- Stiffens the steel plate that closes the feed end of a vibrating screen, and gives a crane something to hold when the plate is taken off.
- Plate: 6.35 mm thick, reaching from 25 to 1468 mm along its slope, measured from the bottom corner of the screen's side wall.
- The plate is bolted at 428, 1210 and 1406 mm, in columns 320 mm apart. One rib stands midway between each two columns, on the outer side, and sockets must reach the bolts.
- Motion: 16.2 Hz, 41 m/s² square to the plate. The longest free span is 782 mm. The plate must not resonate near the running speed.
- Lifting: plate and ribs weigh about 125 kg and hang from two ribs, by shackles with 19 mm pins near the top.
- Outdoors, rain and stone dust.
- Make 160 a year.

Left bare, a 320 mm strip of the plate would vibrate at 1.57 √(EI/mL⁴) = 24 Hz over its 782 mm span, too near the running 16.2 Hz. 

A flat bar of S235, 50 x 8 mm, stands on edge and is welded to the plate. It lifts the strip's second moment of area from 6,800 to about 355,000 mm⁴, and the same formula then gives about 160 Hz. Stress is small: 19 kg/m x 41 m/s² over 0.782 m bends the strip by 60 N m, or 18 MPa even if the rib carried it alone.

The bar is sawn to 1320 mm and runs from 40 to 1360 mm up the plate, across the whole free span. At 8 mm thick it leaves ample room for sockets on both sides.

A 20 mm eye, 25 mm from the top end, takes the shackle. Half the weight, 610 N, on the 30 x 8 mm left beside the eye is under 3 MPa.

The part in CadQuery (millimetres):

```python
"""Back rib. z = 0 is its lower end, 40 mm up the slope from the side wall's bottom corner; x = 0 is the edge welded to the plate."""

import cadquery as cq

BACK_RIB_L = 1320
BACK_RIB_W = 50
BACK_RIB_T = 8
BACK_RIB_EYE = 20

result = (
    cq.Workplane("XY", origin=(-BACK_RIB_W / 2, 0, 0))
    .box(BACK_RIB_W, BACK_RIB_T, BACK_RIB_L, centered=(True, True, False))
    .faces(">Y")
    .workplane(origin=(-BACK_RIB_W / 2, BACK_RIB_T / 2, BACK_RIB_L - BACK_RIB_W / 2))
    .hole(BACK_RIB_EYE)
)
```
